- The soft layer of a weight bench's backrest, between a stiff board and a stretched cover.
- Datum: the board's flat top, 268 × 774 mm with 35 mm corner radii. The layer is fixed to it all over. Four M6 tee nuts lie on this face, 81 mm apart across and 670 mm along, centred: their 19 mm flanges stand 1.3 mm above it and the ends of their bolts 3.2 mm.
- The cover is 1 mm vinyl cloth. Its seam runs round the sides 24 mm above the datum and must lie straight. The cloth needs about 1 mm of room on each side inside the board's outline.
- Total height no more than 40 mm.
- Load: 1,450 N from a lifter's back and a barbell, mostly through the shoulders. The upper arms drop past the long edges during a press.
- Daily use, warm and damp under the cover.
- 20,000 a year.

Shoulders and a barbell press on this layer while the arms move past its edges, so it is thick in the middle and soft in outline at the rim. It is one foam moulding, 34 mm high, glued to the board. Its flat underside gives way over the tee nuts, and about 31 mm of foam lies above the bolts' ends.

At the seam it measures 266 × 772 mm with 34 mm corners. That is 1 mm inside the board on every side, which is the room that the cloth needs. The sides run past the seam line before the top starts to roll over, so the seam has a firm edge behind it and stays straight.

Over the outer 22 mm the top slopes down by 4 mm. A 6.5 mm radius rounds the shoulder and a 79 mm radius blends the slope into the flat middle. The arms meet no hard edge, and the cover stretches over the shape without a crease. Below the seam the sides have 1.5° of draft for the mould. They widen towards the board and end 0.4 mm inside its outline. The cloth's seam allowance, which needs the room, reaches only 8 mm below the seam; 0.8 mm is left there, and the foam gives the rest.

The part in FreeCAD (millimetres):

```python
"""Back foam. z = 0 is the underside of the finished pad; the datum, the board's top, is at z = 13."""

import math

import FreeCAD as App
import Part
from FreeCAD import Vector

BACK = 776
PAD_WIDTH, PAD_HEIGHT, PAD_CORNER = 270, 48, 36
PAD_SLOPE, PAD_SHOULDER, PAD_CROWN = (22, 4), 7.5, 80
SEAM_Z = 37
BOARD = 12
FOAM_DRAFT = 1.5
VINYL = 1


def pad_outline(length, inset, z):
    x = PAD_WIDTH / 2 - PAD_CORNER
    y = length / 2 - PAD_CORNER
    r = PAD_CORNER - inset
    up = Vector(0, 0, 1)
    return Part.Wire([
        Part.makeLine(Vector(x + r, -y, z), Vector(x + r, y, z)),
        Part.makeCircle(r, Vector(x, y, z), up, 0, 90),
        Part.makeLine(Vector(x, y + r, z), Vector(-x, y + r, z)),
        Part.makeCircle(r, Vector(-x, y, z), up, 90, 180),
        Part.makeLine(Vector(-x - r, y, z), Vector(-x - r, -y, z)),
        Part.makeCircle(r, Vector(-x, -y, z), up, 180, 270),
        Part.makeLine(Vector(-x, -y - r, z), Vector(x, -y - r, z)),
        Part.makeCircle(r, Vector(x, -y, z), up, 270, 360),
    ])


def edges_at(shape, z):
    return [e for e in shape.Edges if abs(e.CenterOfMass.z - z) < 0.01]


length = BACK
inset = 2 * VINYL
bottom = VINYL + BOARD
draft = FOAM_DRAFT

sunk = inset - VINYL
slope_run, slope_drop = PAD_SLOPE
top_z = PAD_HEIGHT - sunk
shoulder_z = top_z - slope_drop
flare = (SEAM_Z - bottom) * math.tan(math.radians(draft))

seam = pad_outline(length, inset, SEAM_Z)

slope = Part.makeLoft(
    [
        pad_outline(length, inset, shoulder_z),
        pad_outline(length, inset + slope_run, top_z),
    ],
    True,
    True,
)

crown = Part.Face(seam).extrude(Vector(0, 0, shoulder_z - SEAM_Z)).fuse(slope)
crown = crown.makeFillet(PAD_SHOULDER - sunk, edges_at(crown, shoulder_z))
crown = crown.makeFillet(PAD_CROWN - sunk, edges_at(crown, top_z))

base = Part.makeLoft([pad_outline(length, inset - flare, bottom), seam], True, True)

result = crown.fuse(base)
Part.show(result)
```
